A hand lever outside a bench works a crank inside a steel housing. This shaft joins them, and it turns through 60°. Distances are from the housing's outer face on the lever's side, inward positive.

- Flanged bronze bushes, 16 mm bore, in the 6 mm walls. The far wall's outer face is at 100 mm; the flanges add 1 mm outside.
- Crank: 16 mm bore, 12 mm thick, centred at 87.5 mm, 0.5 mm short of the far wall's inner face.
- Lever hub: a blind 16 mm bore from −70.5 to −96.5 mm.
- Between hub and housing the shaft crosses a beam through an 18 mm hole.

The shaft goes in last, from the lever's side, through the fitted crank. Someone may lean on the lever against its stop with 250 N. That makes 48 Nm, with the force acting 135 mm outside the near bush. Sixty a year.

Because the shaft is pushed through hub-side bush, crank and far bush in turn, it can have no shoulder. It is one diameter, 15.95 mm, from end to end, 201.5 mm long, in C45 bright bar. The ends are turned and the running surface is ground for the bronze.

Lever hub and crank are each held by a 5 mm cross pin, 13 mm and 183 mm from the lever end. These holes are the weak places in torsion. The drilled section has about 585 mm³ left, so 48 Nm gives 82 MPa in shear. At the near bush, bending adds 250 × 135 = 34 Nm, or 85 MPa. C45 yields above 300 MPa.

A groove of 12 mm diameter, 1.35 mm wide, takes a clip just outside the far bush and leaves 0.2 mm of play. The clip stops the shaft from being pulled out. The crank, against the far wall, stops it from being pushed in.

CAD program (FreeCAD, mm):

```python
"""Lock shaft.

It lies along z, with its lever end at z = 0, which is 95.5 mm outside the housing's outer face on the lever's side.
The constants count places across the bench, where that face is at -272.5.
"""

import FreeCAD as App
import Part
from FreeCAD import Vector

LOCK_D = 16
LEVER_HUB = (-400, -343)
INDEX_OFFSET = 212
CRANK_T = 12
INDEX_Y = -INDEX_OFFSET
HOUSING = (80, 100, 160)
HOUSING_Y = -222.5
INDEX_BODY_D = 25
CRANK_Y = INDEX_Y + INDEX_BODY_D / 2 + 8.5
SHAFT_END = HOUSING_Y + HOUSING[1] / 2 + 6
X, Y, Z = Vector(1, 0, 0), Vector(0, 1, 0), Vector(0, 0, 1)


def turned(profile):
    """Revolves corners (diameter, z) about z."""
    points = [Vector(d / 2, 0, z) for d, z in profile]
    face = Part.Face(Part.makePolygon(points + points[:1]))
    return face.revolve(Vector(0, 0, 0), Z, 360)


CROSS_PIN = 5
SHAFT_START = LEVER_HUB[0] + 32
SHAFT_L, CLIP_Y = SHAFT_END - SHAFT_START, HOUSING_Y + HOUSING[1] / 2 + 1.2
HUB_PIN_Y = SHAFT_START + 13
LOCK_SHAFT = [(0, 0), (LOCK_D - 1.05, 0), (LOCK_D - 0.05, 0.5), (LOCK_D - 0.05, CLIP_Y - SHAFT_START), (12, CLIP_Y - SHAFT_START), (12, CLIP_Y - SHAFT_START + 1.35),
              (LOCK_D - 0.05, CLIP_Y - SHAFT_START + 1.35), (LOCK_D - 0.05, SHAFT_L - 0.5), (LOCK_D - 1.05, SHAFT_L), (0, SHAFT_L)]


def make_lock_shaft():
    part = turned(LOCK_SHAFT)
    for y in (HUB_PIN_Y, CRANK_Y + CRANK_T / 2):
        part = part.cut(Part.makeCylinder(CROSS_PIN / 2, 2 * LOCK_D, Vector(0, -LOCK_D, y - SHAFT_START), Y))
    return part


result = make_lock_shaft()
Part.show(result)
```
